On a chromed stool base the welds between hub and legs need hiding under a bright cover that wipes clean. Take the hub's top face as datum. The hub is 55 mm across, and a column of up to 50 mm diameter is lowered through the cover into it. Five legs leave the hub every 72°. They are about 37 mm wide, with their backs 8 to 9 mm below the datum and their lower edges 52 mm below. The seams between the legs lie about 30 mm from the axis. The buyer drops the cover on without tools, before the column goes in. A sliding foot ring with a 66 mm flange may come down on top of it. Yearly need: 20,000.

Nothing but the resting foot ring loads this cover, so looks and moulding decide its shape. It is ABS, which plates well, moulded with a 2 mm wall and chromed.

The top lies on the hub and stands 2 mm above it, with a hole of about 51 mm that lets the column through. A short collar inside reaches 4 mm down round the hub with 0.2 mm of clearance all round, and centres it.

The skirt swells from the top to a radius of 57 mm and ends 47 mm down. Five arches cut it into fingers that reach down between the legs, hide the seams and stop the cover turning, so it needs no fixing. The arches clear the legs by about 4 mm at each side and 1.5 mm above, enough for a welded base.

A brow stands out over each leg. The arches are open at the bottom, so the mould's core can shut off against the cavity through them without slides.

CAD program (CadQuery, mm):

```python
"""Hub cover. Z points up from the floor; the datum, the hub's top face, lies at z = 176."""

from math import radians, tan
import cadquery as cq

LEGS = 5
HUB_D = 55
HUB_TOP = 176
COVER_T, COVER_TOP, COVER_FOOT, COVER_HOLE = 2, 178, 129, 51
COVER_SKIRT = [(31.5, COVER_TOP), (47, 172.5), (54, 163), (57, COVER_FOOT)]
ARCH_W, ARCH_TOP, ARCH_R, BROW_R, BROW_DRAFT = 45, 168.5, 16, 59, 3


def slope(angle):
    return tan(radians(angle))


def turned(outline):
    """A solid of revolution about Z from (r, z) corners."""
    return cq.Workplane("XZ").polyline(outline).close().revolve(360, (0, 0, 0), (0, 1, 0))


def cover_form(inset):
    skirt = [(r - inset * dr, z - inset * dz) for (r, z), (dr, dz) in zip(COVER_SKIRT, ((0.17, 1), (0.6, 0.9), (0.95, 0.45), (1, 0)))]
    top = (0, COVER_TOP - inset)
    section = (
        cq.Sketch()
        .polygon([top, *skirt, (0, COVER_FOOT), top])
        .vertices("not (<X or <Y)")
        .fillet(12 - inset)
        .reset()
    )
    return cq.Workplane("XZ").placeSketch(section).revolve(360, (0, 0, 0), (0, 1, 0))


def cover_arches(grow=0):
    """The room for the five legs, or the brows that stand out over them."""
    height = ARCH_TOP + grow - COVER_FOOT + 1
    section = (
        cq.Sketch()
        .trapezoid(ARCH_W + 2 + 2 * grow, height, 88)
        .vertices(">Y")
        .fillet(ARCH_R + grow)
        .reset()
    )
    arch = (
        cq.Workplane("YZ", origin=(HUB_D / 2 + 9, 0, COVER_FOOT - 1 + height / 2))
        .placeSketch(section)
        .extrude(30)
    )
    arches = arch
    for k in range(1, LEGS):
        arches = arches.union(arch.rotate((0, 0, 0), (0, 0, 1), 360 * k / LEGS))
    return arches


def brow_edge():
    return turned([(0, COVER_FOOT), (BROW_R, COVER_FOOT), (BROW_R - (COVER_TOP - COVER_FOOT) * slope(BROW_DRAFT), COVER_TOP), (0, COVER_TOP)])


def make_hub_cover():
    cover = (
        cover_form(0)
        .union(cover_arches(COVER_T).intersect(brow_edge()))
        .cut(cover_form(COVER_T))
        .cut(cover_arches())
    )
    seat = HUB_D / 2 + 0.2  # collar that centres it on the hub
    collar = turned([(seat + 0.05, HUB_TOP - 4), (seat + 1.6, HUB_TOP - 4), (seat + 1.8, HUB_TOP + 0.5), (seat, HUB_TOP + 0.5)])
    hole = turned([
        (0, HUB_TOP - 2 * COVER_T),
        (COVER_HOLE / 2 + 0.2, HUB_TOP - 2 * COVER_T),
        (COVER_HOLE / 2 - 0.2, HUB_TOP + 2 * COVER_T),
        (0, HUB_TOP + 2 * COVER_T),
    ])
    return cover.union(collar).cut(hole)


result = make_hub_cover()
```
